The forearm of a robot arm is open on its inner side, so that cables can be laid. We need a cover for that opening, 1,000 a year.

Datum is the wrist centre: z runs up the forearm, y toward the side that carries the wrist. Seen along x, the opening's edge runs straight from (y −60, z 154) to (10, 141), by an arc through (59, 112) to (87, 64), then straight to (69, 45). The corner at (87, 64) has R10. The outside continues the forearm's surface, which you get as data.

Seven M2.5 threads, 6.5 deep, wait at (x, y, z) = (0, −16.4, 149.6), (±33, 8, 145), (±31, 60.8, 114.8) and (±30, 86.9, 72.9). A driver reaches them only along the 45° line between −y and −z. Once mounted, the wrist stands in the way of the lower ones, so the cover goes on before the wrist and comes off after it. The first and third sets lie in Ø8.5 wells 8 deep, the others on open shelves 10 wide.

It takes knocks and hands, indoors.

All seven screws share one 45° direction, so I make that the mould's direction too. The wells then need no slides, and the part leaves the tool the way it leaves the arm. PC-ABS is tough enough for knocks and keeps its shape over a long free edge.

The shell is 2.2 mm thick and stays 0.6 inside the opening's edge, which takes up moulding scatter.

At each thread a hollow boss reaches down to the metal. It is Ø7.4 at its foot and widens by about 1° of draft, so it stands in the Ø8.5 well with at least 0.4 a side. The well inside is Ø5 for a Ø4.5 screw head and leaves a wall of about 1.2. The head clamps a floor 2.5 thick through a 2.9 hole. An M2.5 × 8 screw then has 5.5 mm in the thread, more than twice its diameter.

CAD program (CadQuery, mm):

```python
"""Forearm cover."""

import math
import cadquery as cq

FOREARM_LENGTH = 426
FOREARM_R = 46
HUB_R = 39
BAND_WIDTH = 35
ELBOW_DROP = 117.5  # from the corner of the elbow's offset to the elbow's lower end
FOREARM_TOP = FOREARM_LENGTH - ELBOW_DROP - BAND_WIDTH
HUB_FACE = 59
FOREARM_ROWS = (
    (-FOREARM_R, FOREARM_TOP, FOREARM_R, FOREARM_TOP, FOREARM_R, 2),
    (-46, 250, 46, 250, 46, 2),
    (-46, 195, 46, 207, 46, 2),
    (-46, 135, 46, 171, 43, 2),
    (-11, 123, 53, 151, 40, 2.2),
    (42, 112, 96, 128, 38, 2.4),
    (70, 82, 120, 82, 38, 2.5),
    (72, 45, 120, 23, 39, 2.4),
    (68, 39, 114, -37, 39, 2.2),
    (63, 39, 90, -39, 39, 2),
    (61, 39, 70, -39, 39, 2),
    (HUB_FACE, HUB_R, HUB_FACE, -HUB_R, HUB_R, 2),
)
COVER_WALL, COVER_GAP, COVER_CORNER = 2.2, 0.6, 10
COVER_EDGE = ((-60, 154), (10, 141), (59, 112), (87, 64), (69, 45))  # a line, an arc and a line, in y and z
COVER_SLANT = 45  # its screws, and the way it comes off
COVER_SCREWS = ((0, -32, 134, 22), (33, -4, 133, 17), (31, 53, 107, 11), (30, 77, 63, 14))  # x, y, z, depth of the seat; mirrored in x
COVER_BOSS_D = 8
COVER_WELL_D = 5
COVER_FLOOR = 2.5
CLEARANCE = {2: 2.4, 2.5: 2.9, 3: 3.4, 4: 4.5, 5: 5.5}


def spun(points):
    """The solid of an outline turned about z."""
    return cq.Workplane("XZ").polyline(points).close().revolve(360, (0, 0, 0), (0, 1, 0)).val()


def faired(rows, steps=4):
    """Sections at even steps along the cubic B-spline that the guide rows control; it starts and ends in the first and last row."""
    rows = [[2 * a - b for a, b in zip(rows[0], rows[1])], *rows, [2 * a - b for a, b in zip(rows[-1], rows[-2])]]
    out = []
    for k in range(len(rows) - 3):
        for t in (i / steps for i in range(steps + (k == len(rows) - 4))):
            weights = ((1 - t) ** 3, 3 * t**3 - 6 * t**2 + 4, -3 * t**3 + 3 * t**2 + 3 * t + 1, t**3)
            out.append([sum(w * v for w, v in zip(weights, column)) / 6 for column in zip(*rows[k : k + 4])])
    return out


AROUND = 24


def section(row):
    ya, za, yb, zb, half, full = row
    a, b, side = cq.Vector(0, ya, za), cq.Vector(0, yb, zb), cq.Vector(half, 0, 0)
    turns = [(math.sin(2 * math.pi * k / AROUND), math.cos(2 * math.pi * k / AROUND)) for k in range(AROUND)]
    return [(a + b) * 0.5 + ((b - a) * (u / 2) + side * v) * (abs(u) ** full + abs(v) ** full) ** (-1 / full) for u, v in turns]


def tangent(points, k):
    return (points[(k + 1) % AROUND] - points[k - 1]) * (2 / 3) - (points[(k + 2) % AROUND] - points[k - 2]) * (1 / 12)


def hoop(points):
    """A smooth closed section in two halves. Their unequal parameters keep the loft from turning it over."""
    half, out, back = AROUND // 2, tangent(points, 0), tangent(points, AROUND // 2)
    first = cq.Edge.makeSpline(points[: half + 1], tangents=[out, back], parameters=list(range(half + 1)), scale=False)
    second = cq.Edge.makeSpline(
        [*points[half:], points[0]], tangents=[back * 0.5, out * 0.5], parameters=list(range(0, AROUND + 1, 2)), scale=False
    )
    return cq.Wire.assembleEdges([first, second])


def skin(wall=0):
    """The forearm's outer body, or with a wall the room inside it."""
    sections = [section(row) for row in faired(FOREARM_ROWS)]
    inner = []
    for i, points in enumerate(sections):
        middle, inset = sum(points, cq.Vector(0, 0, 0)) * (1 / AROUND), []
        for k, p in enumerate(points):
            normal = (tangent(points, k).cross(sections[i + 1][k] - sections[i - 1][k]) if 0 < i < len(sections) - 1 else middle - p).normalized()
            inset.append(p + normal * math.copysign(wall, normal.dot(middle - p)))
        inner.append(inset)
    return cq.Workplane(obj=cq.Solid.makeLoft([hoop(points) for points in inner]))


COVER_AXIS = cq.Vector(0, math.cos(math.radians(COVER_SLANT)), math.sin(math.radians(COVER_SLANT)))
COVER_SEATS = [
    cq.Location(cq.Plane(cq.Vector(side * x, y, z) + COVER_AXIS * depth, (1, 0, 0), COVER_AXIS * -1))
    for x, y, z, depth in COVER_SCREWS
    for side in ((1, -1) if x else (1,))
]


def at_seats(solid):
    return cq.Workplane(obj=cq.Compound.makeCompound([solid.moved(seat) for seat in COVER_SEATS]))


def cover_zone():
    """All that lies in front of the cover's edge, seen along x."""
    start, arc_start, arc_middle, arc_end, end = COVER_EDGE
    reach = FOREARM_R + 10
    return (
        cq.Workplane("YZ", origin=(-reach, 0, 0))
        .moveTo(*start)
        .lineTo(*arc_start)
        .threePointArc(arc_middle, arc_end)
        .lineTo(*end)
        .lineTo(start[0], end[1])
        .close()
        .offset2D(-COVER_GAP, "intersection")
        .extrude(2 * reach)
        .edges("|X")
        .edges(">Y")
        .fillet(COVER_CORNER - COVER_GAP)
    )


def cover_bosses():
    return at_seats(spun([(0, 0), (COVER_BOSS_D / 2 - 0.3, 0), (COVER_BOSS_D / 2 + 0.2, 30), (0, 30)]))


def cover_wells():
    r, hole = COVER_WELL_D / 2, CLEARANCE[2.5] / 2
    return at_seats(spun([(0, 0), (hole, 0), (hole, COVER_FLOOR), (r, COVER_FLOOR), (r + 0.3, 35), (0, 35)]))


hollow = skin(COVER_WALL).cut(cover_bosses())
kept = cover_zone().union(cover_bosses())
cover = skin().intersect(kept).cut(hollow).cut(cover_wells())

result = cover
```
